- Back half of the case of a one-hand plastic pipe cutter: half the pipe cradle, half the fixed handle. 50,000 a year, used in rain.
- Datum: blade pivot; x toward the handles, y up, depth back from the parting at the blade's mid-plane.
- Blade: 2.9 mm thick, on a 6 mm bolt. The bolt ends 9.5 mm deep under an 8 mm screw head and pushes up with 3.05 kN.
- Pipe: 42.2 mm, centre (-33, 7), pushes down with 1.55 kN.
- Front half: 6 mm dowel at (-42, -31), 5 mm deep; M4 threads at (-53, -24), (-12.3, -41.3), (49, 5); M3 at (116, 2.7).
- Rollers: 5 mm at (15.5, -38.6), 11.9 deep; 4 mm at (19.5, -7.9), 7.9 deep.
- Moving handle: nose 8.4 deep, swings 53° on the 5 mm roller.
- Springs: coil 20.9 across, 6.6 long, at (-2.5, -17.8); another's hook rests 1 mm deep at (-4, -46.6).
- Rubber grip, 2 mm thick, from x = 42.

The bolt load settles the material: 3050 N on about 7 mm of a 6 mm bore is 73 MPa, which aluminium A380 bears and a moulded plastic would creep under. Die casting also gives the posts, ribs and stops in one shot.

All the inside opens toward the parting, so the die needs no slide. Walls are 2.3 mm, thinned to 1.5 mm behind the large spring, with ribs of 1.8 mm. A 6 mm rib braces the pivot boss toward the cradle, since the bolt pushes up and the pipe beside it pushes down.

The large spring sits on a hollow arbor 15.4 mm across at its top, in a 22 mm bay; a rib and a post hold its legs. A second post carries the other spring's hook. The handle's bay is 8.7 mm deep, 0.3 mm clear of the nose, and a lug in it stops the handle at the end of a squeeze.

Bolt and dowel bores are drilled and reamed from the parting face, and the roller bores milled to flat floors, all with 0.4 mm lead-ins. Behind the 5 mm roller only 0.9 to 1.5 mm of metal is left, and a 118° drill point, 1.5 mm long, would come through. Screw heads sink into counterbores; only the pivot screw's stands up to 2.6 mm proud on the side toward the pipe, where the cheek is dished. Powder coat covers the rest, with the fits masked.

CAD program (CadQuery, mm):

```python
"""Rear body."""

from math import atan2, copysign, cos, degrees, radians, remainder, sin, tan

import cadquery as cq


def polar(r, angle, centre=(0, 0)):
    return (centre[0] + r * cos(radians(angle)), centre[1] + r * sin(radians(angle)))


def bearing(start, end):
    return degrees(atan2(end[1] - start[1], end[0] - start[0]))


PIVOT = (0, 0)
PIVOT_D = 6
PIVOT_SEAT = 9
SHAFT, SHAFT_D, SHAFT_L = (15.5, -38.6), 5, 23.8  # a DIN 5402 needle roller
STOP_R, STOP_ANGLE, STOP_D, STOP_L = 21, -22, 4, 15.8  # a DIN 5402 needle roller
STOP = polar(STOP_R, STOP_ANGLE)
DOWEL = (-42, -31)
DOWEL_DEPTH = 5.5
DOWEL_DRILLED = 6.1
LATCH = (36.4, 4.2)
PLAY = 0.1
LEAD_IN = 0.4
REAM_STOCK = 0.2
HANDLE_SPREAD = -50
HANDLE_SHUT = 3
HALF = 13.5
WALL, RIB, EDGE_R, ROOT_FILLET, DRAFT, CORE_DRAFT = 2.3, 1.8, 1, 0.6, 1.5, 3
NECK, SIDE_TAPER = 41.5, 0.03
CRADLE = [(-4.5, 3.5, 35), (-33.5, -20, 13), (-57, -0.5, 40)]  # takes 1 1/4 inch pipe, 42.2 outside
HEAD = [(-75.5, 14, 2), (-65, -24.8, 4), (-13.8, -51.3, 6), (20.7, -45.7, 5.5), (25, -18.5, 70), (34.8, 2, 4), (44, 0, 0),
        (44, 23.2, 0), (35.5, 29, 30), (26.5, 37.5, 4), (-4, 27.8, 2), *CRADLE, (-60.8, 18.5, 2.5)]
DISH, DISH_DEPTH, DISH_SLOPE = [(-82, 40, 0), (-60.2, -20.6, 11), (-3.9, -45.2, 0), (16.3, 50, 0)], 3.5, 9.3
PANEL, PANEL_DEPTH, PANEL_SLOPE = [(-1.4, -56, 0), (10.2, -56, 0), (20.2, -9.4, 0), (7.2, -13.6, 4)], 1.5, 2.6
BROW, BROW_ANGLE, BROW_SLOPE = (7.1, 8.3), 17, 8
TEMPLE, TEMPLE_ANGLE, TEMPLE_SLOPE = (34, 16), 20, 6
FIXED_HANDLE = [(48, -0.9, 21.1, 12.6, 3.5), (56, -2.5, 17.1, 11.9, 6.5), (68, -4.4, 13.7, 11.4, 8.5), (84, -6.2, 12.2, 11.3, 9),
                (102, -7.2, 11.5, 11.3, 9), (120, -7.3, 10.5, 11.2, 9), (138, -6.5, 8.7, 10.9, 8.5), (154, -5.1, 6.4, 10.5, 8)]
FIXED_TAIL = [(30, -12, 0), (146, -12, 0), (152.6, -4.5, 2), (151, 6.3, 2), (140, 14, 0), (130, 40, 0), (30, 40, 0)]
SPINE = [(40, -12, 0), (150.3, -12, 0), (149, 5, 0), (112, 9.2, 300), (68, 10.3, 50), (40, 21.5, 0)]
SPINE_HALF, SPINE_R = 9, 6.8
SPINE_POCKET = [(52, 0.7, 3), (70, -2.6, 150), (105, -5.2, 300), (146, -3.6, 3), (146, 3.1, 3),
                (111, 6.9, 300), (67.5, 8, 30), (43.5, 17.7, 3), (43.5, 9, 3), (49, 5, 0)]
SLOT, BAY, BAY_STOP = 1.6, 8.7, 5.2  # half widths for blade, handle nose and pawls
SLOT_R, SLOT_JAW_R, SLOT_FLOOR = 38.7, 61, -20.5
NOSE_BAY = [(1.5, -54, 0), (30, -54, 0), (32, -19, 0), (18, -19, 0), (1.5, -34, 0)]
SEATS = [(PIVOT, PIVOT_D, SLOT, HALF), (DOWEL, PIVOT_D, 0, DOWEL_DEPTH), (SHAFT, SHAFT_D + PLAY, BAY, SHAFT_L / 2 + PLAY),
         (STOP, STOP_D + PLAY, SLOT, STOP_L / 2 + PLAY)]  # in each half: place, bore, mouth and floor
LATCH_BAY = [(28, -4, 0), (41.4, -4, 0), (41.4, 9.5, 1), (28, 9.5, 1)]
RIBS = [((-72, -2), (-55, 3)), ((-53, -24), (-46, -9)), ((-33, -15), (-33, -42)), ((-25, -46), (-21, -9)),
        (STOP, (20, 36)), ((-5, 19), (42, 19)), ((74, -7), (74, 14)), ((96, -8), (96, 14))]
PIVOT_RIBS = [((-7, 4), PIVOT, 6), (PIVOT, (3, 19), RIB), (PIVOT, STOP, RIB)]  # in the rear half
CHIN_SCREW = (-12.3, -41.3)  # in the front half its boss is the arbor of the spring whose hook rests on this half
SCREWS = [(-53, -24), CHIN_SCREW, (49, 5)]
SCREW_SEAT = 8.5
SCREW_HOLE = 4.5
SCREW_SINK = 8.8
TAIL_SCREW = (116, 2.7)
TAIL_SEAT = 5
TAIL_HOLE = 3.4
TAIL_SINK = 6.2
BOSS_D, SMALL_BOSS_D, PIVOT_BOSS_D, DOWEL_BOSS_D, LATCH_BOSS_D = 8.6, 8, 11.6, 10, 11
SCREW_PADS = (12.6, 15.5, 12.6)
SHAFT_PAD_D = 26
PIVOT_PAD_D = 16
PIVOT_PAD = 7
REST_COIL, REST_BAY_D, REST_FLOOR = (-2.5, -17.8), 22, 8.5  # for the rest spring
REST_ARBOR, REST_ARBOR_D = polar(0.55, 90, REST_COIL), 15.4  # off centre by the coil's slack, which the legs take up
REST_LEG_BAY = [(4, -34, 0), (13.4, -34, 0), (13.4, -22, 0), (4, -22, 0)]  # shortens the rear lug
POST_D = 4.5  # the legs of the springs bear on posts: place, and distance of the top from the parting
REAR_POSTS = [((-1.4, -32.6), 5.5), ((-4, -45.8), 1.1)]
HORN_ANGLE = 70
TOE_ANGLE = 180
STOP_SHUT, STOP_SPREAD = HORN_ANGLE + HANDLE_SHUT, TOE_ANGLE + HANDLE_SPREAD
HANDLE_STOP = [(*polar(r, a, SHAFT), 0.8) for r, a in
               ((9.6, STOP_SHUT), (17.5, STOP_SHUT), (15.5, STOP_SPREAD), (9.3, STOP_SPREAD), (9.3, 100))]  # a lug in each cheek
GRIP_T, STUD_D, STUD_L, BARB_D, BARB_PLAY, BEAD_T = 2.2, 3.6, 4.4, 5, 0.3, 0.8
UPPER_GRIP = [(42.3, 30, 0), (48.5, 11.3, 14), (75, 1.2, 90), (115, -0.8, 300), (160, -0.9, 0), (160, 30, 0)]
UPPER_STUDS = [(50, 19.6), (65, 14.1), (84, 12.2), (105, 11.3), (127, 9.8), (141, 8.3)]
UPPER_BEAD = [(52, -5, 0), (143, -5, 0), (143, 0.9, 1), (115, 1, 300), (75, 3, 90), (52, 11.8, 1)]


def turns(corners):
    """Each corner with the heading that leads to it and its turn, positive to the left."""
    for before, corner, after in zip(corners[-1:] + corners[:-1], corners, corners[1:] + corners[:1]):
        heading = bearing(before, corner)
        yield corner, heading, remainder(bearing(corner, after) - heading, 360)


def roundings(corners):
    """The arc at each corner (x, y, radius): centre, radius, first angle and sweep."""
    arcs = []
    for (x, y, r), heading, turn in turns(corners):
        side = copysign(90, turn)
        centre = polar(r / cos(radians(turn / 2)), heading + turn / 2 + side, (x, y))
        arcs.append((centre, r, heading - side, turn))
    return arcs


def arc_start(arc):
    centre, r, first, _ = arc
    return polar(r, first, centre)


def arc_middle(arc):
    centre, r, first, sweep = arc
    return polar(r, first + sweep / 2, centre)


def arc_end(arc):
    centre, r, first, sweep = arc
    return polar(r, first + sweep, centre)


def loop(arcs, offset=0, plane="XY"):
    """A closed wire of arcs joined by straight lines."""
    wire = cq.Workplane(plane).workplane(offset=offset).moveTo(*arc_end(arcs[-1]))
    for arc in arcs:
        wire = wire.lineTo(*arc_start(arc))
        if arc[1]:
            wire = wire.threePointArc(arc_middle(arc), arc_end(arc))
    return wire.close().val()


def inset(corners, by):
    """The corners of an anticlockwise outline moved inward, with concentric roundings."""
    moved = []
    for (x, y, r), heading, turn in turns(corners):
        place = polar(by / cos(radians(turn / 2)), heading + turn / 2 + 90, (x, y))
        moved.append((*place, r - copysign(by, by * turn) if r else 0))
    return moved


def prism(low, bottom, high, top):
    """A solid with flat and conical sides between two loops with the same centres of their arcs."""
    faces = [cq.Face.makeFromWires(loop(low, bottom)), cq.Face.makeFromWires(loop(high, top))]
    for i, (foot, head) in enumerate(zip(low, high)):
        side = [(*arc_end(low[i - 1]), bottom), (*arc_start(foot), bottom),
                (*arc_start(head), top), (*arc_end(high[i - 1]), top)]
        faces.append(cq.Face.makeFromWires(cq.Wire.makePolygon([cq.Vector(*p) for p in side], close=True)))
        centre, r, first, sweep = foot
        if r:
            wedge = cq.Solid.makeCone(r, head[1], top - bottom, cq.Vector(*centre, bottom), cq.Vector(0, 0, 1), abs(sweep))
            wedge = wedge.rotate(cq.Vector(*centre, 0), cq.Vector(*centre, 1), min(first, first + sweep))
            faces.extend(f for f in wedge.Faces() if f.geomType() == "CONE")
    return cq.Workplane(obj=cq.Solid.makeSolid(cq.Shell.makeShell(faces)))


def drafted(corners, start, end, draft):
    """A prism from z = start to z = end that narrows on its way."""
    near = roundings(corners)
    far = roundings(inset(corners, abs(end - start) * tan(radians(draft))))
    if end > start:
        return prism(near, start, far, end)
    return prism(far, end, near, start)


def cone(centre, z, r1, r2, height):
    return cq.Workplane(obj=cq.Solid.makeCone(r1, r2, height, cq.Vector(*centre, z)))


def peg(centre, d, start, end, draft=CORE_DRAFT):
    """A drafted round from z = start to z = end, d across at the end."""
    length = abs(end - start)
    foot = d / 2 + length * tan(radians(draft))
    if end > start:
        return cone(centre, start, foot, d / 2, length)
    return cone(centre, end, d / 2, foot, length)


def bore(centre, d, start, end):
    return cq.Workplane(obj=cq.Solid.makeCylinder(d / 2, abs(end - start), cq.Vector(*centre, min(start, end))))


def strip(a, b, width):
    """The two round ends of a slot from a to b."""
    heading = bearing(a, b)
    return [(b, width / 2, heading - 90, 180), (a, width / 2, heading + 90, 180)]


def rib(a, b, width=RIB, top=0):
    root = width + 2 * (HALF - top) * tan(radians(2))
    return prism(strip(a, b, width), top, strip(a, b, root), HALF)


def group(parts):
    return cq.Workplane("XY").newObject([shape for part in parts for shape in part.vals()])


def rounded(corners, height, draft, radius, near):
    """A drafted prism whose rim is rounded along the run of edges nearest to a point."""
    return (
        drafted(corners, 0, height, draft)
        .faces(">Z")
        .edges(cq.selectors.NearestToPointSelector((*near, height)))
        .fillet(radius)
    )


def is_flank(face):
    """Whether a face stands upright but for its draft."""
    return 0.01 < face.normalAt().z < 0.1


def facets():
    """What is taken off the flat cheek: the jaw's dish, the sunk panel and two slopes."""
    dishes = [drafted(rim, HALF, HALF - depth, degrees(atan2(slope, depth)))
              for rim, depth, slope in ((DISH, DISH_DEPTH, DISH_SLOPE), (PANEL, PANEL_DEPTH, PANEL_SLOPE))]
    brow = (
        cq.Workplane("XY", origin=(*BROW, HALF))
        .transformed(rotate=(0, 0, BROW_ANGLE))
        .transformed(rotate=(-BROW_SLOPE, 0, 0))
        .center(-10, -5)
        .box(60, 35, 10, centered=False)
    )
    temple = (
        cq.Workplane("XY", origin=(*TEMPLE, HALF))
        .transformed(rotate=(0, 0, TEMPLE_ANGLE))
        .transformed(rotate=(0, TEMPLE_SLOPE, 0))
        .center(-5, -30)
        .box(40, 65, 10, centered=False)
    )
    return [*dishes, brow, temple]


def handle_section(x, low, high, half, radius):
    lean = tan(radians(DRAFT))
    corners = [(low, 0, 0), (high, 0, 0), (high - half * lean, half - (high - low) * SIDE_TAPER, radius), (low + half * lean, half, EDGE_R)]
    return loop(roundings(corners), x, "YZ")


def bead_groove(corners, half):
    return drafted(corners, half + 1, half - BEAD_T, CORE_DRAFT)


def studs(places, way, play=0):
    """Barbed studs that reach from a grip through the wall of its spine; way is 1 upward, -1 downward. With play, the room for them."""
    root, barb = GRIP_T - 1, BARB_D / 2 + play
    profile = [(0, root), (STUD_D / 2, root), (STUD_D / 2, STUD_L), (barb, STUD_L),
               (barb, STUD_L + 0.5 + 4 * play), (1.3, STUD_L + 2 + 4 * play), (0, STUD_L + 2 + 4 * play)]
    return [
        cq.Workplane("XY", origin=(*p, 0))
        .polyline([(x, way * y) for x, y in profile])
        .close()
        .revolve(360, (0, 0, 0), (0, 1, 0))
        for p in places
    ]


def body_form():
    """One half of the tool's body, with its grip."""
    head = (
        drafted(HEAD, 0, HALF, DRAFT)
        .cut(group(facets()))
        .faces()
        .filter(lambda f: is_flank(f) and f.Center().x < NECK + 1.5)
        .edges()
        .filter(lambda e: e.BoundingBox().zmin > 1)
        .fillet(EDGE_R)
        .cut(cq.Workplane("YZ", origin=(NECK, 0, 0)).rect(200, 200).extrude(10))
    )
    neck = head.faces(">X").val().outerWire()
    handle = cq.Solid.makeLoft([neck, *[handle_section(*row) for row in FIXED_HANDLE]])
    return cq.Workplane(obj=handle).intersect(drafted(FIXED_TAIL, -1, HALF, DRAFT)).union(head)


def upper_spine():
    return rounded(SPINE, SPINE_HALF, DRAFT, SPINE_R, (100, 10)).cut(bead_groove(UPPER_BEAD, SPINE_HALF))


def body_skin():
    return body_form().cut(drafted(UPPER_GRIP, 0, HALF, -DRAFT).cut(upper_spine()))


def body_hollow():
    """The ribbed inside of a half, with the ways for blade, handle and grip studs."""
    dish, panel, brow = facets()[:3]
    inner = inset([(x, y, r if r > WALL + 1 else 0) for x, y, r in HEAD], WALL)
    pads = [(PIVOT, PIVOT_BOSS_D, 0), (PIVOT, PIVOT_PAD_D, PIVOT_PAD), (DOWEL, DOWEL_BOSS_D, 0), (SHAFT, SHAFT_PAD_D, BAY), (LATCH, LATCH_BOSS_D, BAY)]
    jaw_slot = bore(PIVOT, 2 * SLOT_JAW_R, 0, SLOT).intersect(
        cq.Workplane("XY", origin=(-SLOT_JAW_R, SLOT_FLOOR, 0)).box(SLOT_JAW_R, 50, SLOT, centered=False)
    )
    return (
        drafted(inner, 0, HALF - WALL, CORE_DRAFT)
        .cut(group([f.translate((0, 0, -WALL)) for f in (dish.translate((0.5, 0.5, 0)), panel, brow)]))
        .union(rounded(SPINE_POCKET, SPINE_HALF - WALL, CORE_DRAFT, 2.5, (100, 10)))
        .cut(group([rib(a, b) for a, b in RIBS]))
        .cut(group([peg(p, BOSS_D, HALF, 0) for p in SCREWS]))
        .cut(group([peg(p, SMALL_BOSS_D, HALF, 0) for p in (STOP, TAIL_SCREW)]))
        .faces()
        .filter(is_flank)
        .edges()
        .filter(lambda e: e.BoundingBox().zmax > 1)
        .fillet(ROOT_FILLET)
        .cut(group([peg(p, d, HALF, z) for p, d, z in pads]))
        .union(group([drafted(bay, 0, BAY, CORE_DRAFT) for bay in (NOSE_BAY, LATCH_BAY)]))
        .cut(drafted(HANDLE_STOP, BAY_STOP, HALF, -DRAFT))
        .union(bore(PIVOT, 2 * SLOT_R, 0, SLOT))
        .union(jaw_slot)
        .union(group(studs(UPPER_STUDS, -1, BARB_PLAY)))
    )


def posts(places):
    return [peg(p, POST_D, HALF, top, 2) for p, top in places]


def rear_hollow():
    core = peg(REST_ARBOR, REST_ARBOR_D - 2 * WALL - 1, 0, HALF)
    return (
        body_hollow()
        .cut(group([rib(*line, SLOT) for line in PIVOT_RIBS]))
        .cut(group([peg(p, d, HALF, SCREW_SEAT - WALL) for p, d in zip(SCREWS, SCREW_PADS)]))
        .union(group([peg(REST_COIL, REST_BAY_D, 0, REST_FLOOR).cut(core), drafted(REST_LEG_BAY, 0, BAY, CORE_DRAFT)]))
        .cut(group([*posts(REAR_POSTS), peg(REST_ARBOR, REST_ARBOR_D, HALF, SLOT).cut(core)]))
    )


def drilled(centre, d, depth):
    return bore(centre, d, 0, depth).union(cone(centre, depth, d / 2, 0, d / 2 * tan(radians(20))))


def seats():
    """The bores for bolt, dowel and rollers, each with a lead-in."""
    bores = [bore(p, d, 0, floor).union(cone(p, mouth, d / 2 + LEAD_IN, d / 2, LEAD_IN)) for p, d, mouth, floor in SEATS]
    return [*bores, drilled(DOWEL, PIVOT_D - REAM_STOCK, DOWEL_DRILLED)]


def counterbores():
    sinks = [(PIVOT, SCREW_SINK, PIVOT_SEAT), (TAIL_SCREW, TAIL_SINK, TAIL_SEAT), *[(p, SCREW_SINK, SCREW_SEAT) for p in SCREWS]]
    return [peg(p, d, HALF + 1, z) for p, d, z in sinks]


def rear_holes():
    return [*seats(), bore(TAIL_SCREW, TAIL_HOLE, 0, HALF), *[bore(p, SCREW_HOLE, 0, HALF) for p in SCREWS]]


result = (
    body_skin()
    .cut(rear_hollow())
    .cut(group(counterbores() + rear_holes()))
    .mirror("XY")
)
```
